Inside a round instrument case, one piece holds dial and movement and passes the closing force from the back plate to the glass. Heights are from the bulkhead, positions from the case's axis.

- Case bore 151.4 mm. Back plate's front face at 6.5, glass's rear face at 35.5.
- Force between them 240 N, plus 200 N from a hand on the glass.
- The part of it in front of the dial is seen through a 139 mm opening and must be white and stay white in sunlight.
- Dial: 1 mm thick, 138.4 mm across, rear face at 27, with a notch 2.1 mm wide at the foot that sets its angle.
- Movement: front of its ears at 20.5; three 2.2 mm thread-forming screws at (±33.3, 54.3) and (0, -3.5) reach 26. A 10 mm boss at (0, 42.5) locates it and reaches 26.5; the body's front is at 24.5.
- Back plate: three 2.9 mm thread-forming screws at radius 66, at 30, 150 and 280 degrees, reach 14.4.
- 3,000 a year.

White, sunlight and many bosses point to an ASA injection moulding with 2 mm walls and a straight pull.

The section is a stepped ring with a floor. A skirt, 150.6 mm across at its foot, stands on the back plate and leaves 0.4 mm a side in the case. The floor lies from 25 to 27. From it a narrower wall rises to the glass, starting 139 mm across inside, so it lines up with the opening. Skirt and wall lean by 1 degree for draft.

The back screws get 6 mm bosses, tied to the skirt by 1.2 mm ribs. They are 18.5 mm tall, so I core them from the front with 3 mm holes, hidden under the dial, above pilots of 2.3 mm. The movement's bosses are 5 mm, with 1.75 mm pilots that run through the floor.

A 10.2 mm hole takes the movement's boss with 0.1 mm a side. A key 2 mm wide at the foot enters the dial's notch.

The part in FreeCAD (millimetres):

```python
"""Carrier. White wall that bears the glass, floor for dial and movement, and a skirt that stands on the back plate."""

import FreeCAD as App
import Part
from FreeCAD import Vector
from math import cos, pi, radians, sin, tan

DRAFT = 1
WALL, RIB, ROOT = 2, 1.2, 0.5  # of the mouldings: wall, ribs and inside radii
WINDOW_R = 69.5
GLASS_Z = 35.5
DIAL_Z = 28
DIAL_T = 1
PIVOT_Y = 42.5
PLATE_Z, PLATE_T = 5.5, 1
PLATE_TOP = PLATE_Z + PLATE_T
CLIPS = (30, 150, 280)  # uneven, so that the plate fits one way only
FLOOR_TOP = DIAL_Z - DIAL_T
FLOOR_Z = FLOOR_TOP - WALL
SKIRT_R = 75.3
KEY_W = 2
KEY_L = 1.5
BACK_SCREW_R = 66
BACK_SCREW_L = 9.5
BACK_BOSS_D = 6
BACK_PILOT = 2.3
BACK_CORE = 3
CUP_Y = 35
JOINT_Z = 18.5
EARS = (30, 150, 270)
EAR_R = 38.5
EAR_BOSS_D = 5
EAR_PILOT = 1.75
BOSS_HOLE = 10.2


def polar(r, angle):
    return Vector(r * cos(radians(angle)), r * sin(radians(angle)), 0)


def lean(height, draft=DRAFT):
    """How far a drafted wall leans over that height."""
    return height * tan(radians(draft))


def posts(spots, d, z, height, draft):
    """Round posts that stand on the spots at z and widen upwards by the draft."""
    return [
        Part.makeCone(d / 2, d / 2 + lean(height, draft), height, spot + Vector(0, 0, z))
        for spot in spots
    ]


def roots(piece, z, d):
    """The circular edges of about that diameter at that height."""
    return [
        edge for edge in piece.Edges
        if abs(edge.CenterOfMass.z - z) < 0.01 and abs(edge.Length / pi - d) < 0.5
    ]


EAR_SPOTS = [Vector(0, CUP_Y, 0) + polar(EAR_R, angle) for angle in EARS]  # around the middle of the movement's body
BACK_SPOTS = [polar(BACK_SCREW_R, angle) for angle in CLIPS]
SHOULDER_R = SKIRT_R - lean(FLOOR_TOP - PLATE_TOP)
PILOT_TOP = PLATE_TOP + BACK_SCREW_L
BOSS_TOP = FLOOR_Z + WALL / 2  # bosses and ribs run into the floor

upper = lean(GLASS_Z - FLOOR_TOP)
ring_r = WINDOW_R + WALL + 2 * upper
section = Part.makePolygon([Vector(r, 0, z) for r, z in [
    (0, FLOOR_Z), (SHOULDER_R - WALL, FLOOR_Z), (SKIRT_R - WALL, PLATE_TOP), (SKIRT_R, PLATE_TOP), (SHOULDER_R, FLOOR_TOP),
    (ring_r, FLOOR_TOP), (WINDOW_R + WALL + upper, GLASS_Z), (WINDOW_R + upper, GLASS_Z),
    (WINDOW_R, FLOOR_TOP), (0, FLOOR_TOP), (0, FLOOR_Z),
]])
carrier = Part.Face(section).revolve(Vector(0, 0, 0), Vector(0, 0, 1), 360)
carrier = carrier.makeFillet(WALL, roots(carrier, FLOOR_TOP, 2 * SHOULDER_R))
carrier = carrier.makeFillet(
    ROOT,
    roots(carrier, FLOOR_Z, 2 * (SHOULDER_R - WALL)) + roots(carrier, FLOOR_TOP, 2 * ring_r),
)

# Back screw bosses, tied to the skirt and cored from under the dial
boss_lean = lean(BOSS_TOP - PLATE_TOP, DRAFT / 2)
back_boss = Part.makeCone(
    BACK_BOSS_D / 2, BACK_BOSS_D / 2 + boss_lean, BOSS_TOP - PLATE_TOP, Vector(BACK_SCREW_R, 0, PLATE_TOP)
)
rib_end = SKIRT_R - WALL + ROOT
rib_top = RIB / 2 + boss_lean
rib = Part.Face(Part.makePolygon([
    Vector(BACK_SCREW_R, -RIB / 2, PLATE_TOP),
    Vector(BACK_SCREW_R, RIB / 2, PLATE_TOP),
    Vector(BACK_SCREW_R, rib_top, BOSS_TOP),
    Vector(BACK_SCREW_R, -rib_top, BOSS_TOP),
    Vector(BACK_SCREW_R, -RIB / 2, PLATE_TOP),
])).extrude(Vector(rib_end - BACK_SCREW_R, 0, 0))
# Each boss turns with its rib, which keeps the cone's seam inside the rib and the boss's root edge whole
back_bosses = [
    piece.rotated(Vector(0, 0, 0), Vector(0, 0, 1), angle)
    for angle in CLIPS
    for piece in (back_boss, rib)
]
cores = posts(BACK_SPOTS, BACK_CORE, PILOT_TOP, FLOOR_TOP - PILOT_TOP, DRAFT)
pilots = posts(BACK_SPOTS, BACK_PILOT, PLATE_TOP, BACK_SCREW_L, -DRAFT / 2)
carrier = carrier.multiFuse(back_bosses).removeSplitter().cut(cores).cut(pilots)

# Bosses for the movement, and the hole that locates it
ear_bosses = posts(EAR_SPOTS, EAR_BOSS_D, JOINT_Z + WALL, BOSS_TOP - JOINT_Z - WALL, DRAFT)
carrier = carrier.multiFuse(ear_bosses).removeSplitter()
carrier = carrier.makeFillet(ROOT, roots(carrier, FLOOR_Z, EAR_BOSS_D))
holes = [
    Part.makeCylinder(EAR_PILOT / 2, GLASS_Z - PLATE_TOP, spot + Vector(0, 0, PLATE_TOP))
    for spot in EAR_SPOTS
]
holes.append(Part.makeCylinder(BOSS_HOLE / 2, GLASS_Z - PLATE_TOP, Vector(0, PIVOT_Y, PLATE_TOP)))
carrier = carrier.cut(holes)
key = Part.makeBox(KEY_W, 2 * KEY_L, DIAL_T, Vector(-KEY_W / 2, -WINDOW_R - KEY_L, FLOOR_TOP))

result = carrier.fuse(key).removeSplitter()
Part.show(result)
```
